- Connects a grinding spindle's shaft to a backing pad and a 115 mm disc.
- Datum: the shaft's end face, 22 mm across. Up is into the shaft.
- Shaft: a 16 mm pilot bore 9 mm deep, then an M12 thread 18 mm deep. Spanner flats hold the shaft.
- Pad: its hub seats 27 mm below the datum, has a recess of 18.1 mm, 2 mm deep, and fits an M14 stud.
- A disc nut, M14 and 15 mm long, clamps pad and disc. Its lower face lies 49 mm below the datum.
- Speed 6,000 rpm; torque 2.4 N m, 7 N m at peak, also in braking; 123 N sideways at the disc.
- Tightened to 60 N m with thread lock, by hand tools.
- Grinding dust. 50 a year.

At 6,000 rpm the disc must run true, so a 15.98 mm pilot centres the holder and the M12 thread only pulls it home. The pilot is 7 mm long and leaves 2 mm free at the bottom of its bore.

Tightening to 60 N m pulls with about 60/(0.2 × 0.012) = 25 kN. On the 9.6 mm relief behind the thread that is 345 MPa, which calls for heat-treated 42CrMo4. It also leaves a wide margin over the 7 N m peak in both directions.

A collar of 30 mm bears on the shaft's end. Two 5 mm holes in its rim take a pin spanner. Below it, an 18 mm neck ends in the pad's shoulder. The M14 thread starts after a 4 mm relief and is 18 mm long, so the nut engages over nearly its whole length. All of it is round, so it is turned from bar, then cross-drilled and plated. The collar also has a shallow groove.

CAD program (OpenSCAD, mm):

```openscad
// Tool holder. Z runs up into the shaft, whose end face, the datum, lies at z = -123.

$fn = 96;
eps = 0.01;

COLLAR_D = 30;
COLLAR_Z = [-138, -123];
HUB_Z = -150;
SHAFT_NOSE = COLLAR_Z[1];
COLLAR_GROOVE = [28.6, COLLAR_Z[1] - 4, COLLAR_Z[1] - 2];  // floor diameter, low and high flank

PAD_STUD = 22;
HOLDER_STUD = 24;
edge = 0.5;

low = COLLAR_Z[0];
high = COLLAR_Z[1];
groove_d = COLLAR_GROOVE[0];
flanks = [COLLAR_GROOVE[1], COLLAR_GROOVE[2]];

// The corners [diameter, z, chamfer if any] as [radius, z], with the chamfers cut.
function broken(corners) =
    let (n = len(corners), points = [for (c = corners) [c[0] / 2, c[1]]])
    [for (i = [0 : n - 1])
        let (p = points[i], c = corners[i][2])
        each is_undef(c)
            ? [p]
            : [for (q = [points[(i + n - 1) % n], points[(i + 1) % n]])
                p + (q - p) * c / norm(q - p)]];

module turn(corners) {
    rotate_extrude() polygon(broken(corners));
}

// A hole down along -z from the origin.
module drill(d, depth) {
    translate([0, 0, -depth]) cylinder(d = d, h = depth + eps);
}

difference() {
    turn([
        [0, SHAFT_NOSE + HOLDER_STUD],
        [12, SHAFT_NOSE + HOLDER_STUD, 1.2],
        [12, SHAFT_NOSE + 10.5],
        [9.6, SHAFT_NOSE + 10.5],
        [9.6, SHAFT_NOSE + 7],
        [15.98, SHAFT_NOSE + 7, edge],
        [15.98, SHAFT_NOSE],
        [COLLAR_D, high, 1],
        [COLLAR_D, flanks[1]],
        [groove_d, flanks[1]],
        [groove_d, flanks[0]],
        [COLLAR_D, flanks[0]],
        [COLLAR_D, low, 1.5],
        [18, low],
        [18, HUB_Z, edge],
        [11.2, HUB_Z],
        [11.2, HUB_Z - 4],
        [14, HUB_Z - 4],
        [14, HUB_Z - PAD_STUD, 1.4],  // M14 for the pad
        [0, HUB_Z - PAD_STUD]
    ]);
    for (side = [-1, 1])
        translate([0, side * COLLAR_D / 2, (low + high) / 2])
            rotate([-side * 90, 0, 0])
                drill(5, 5);
}
```
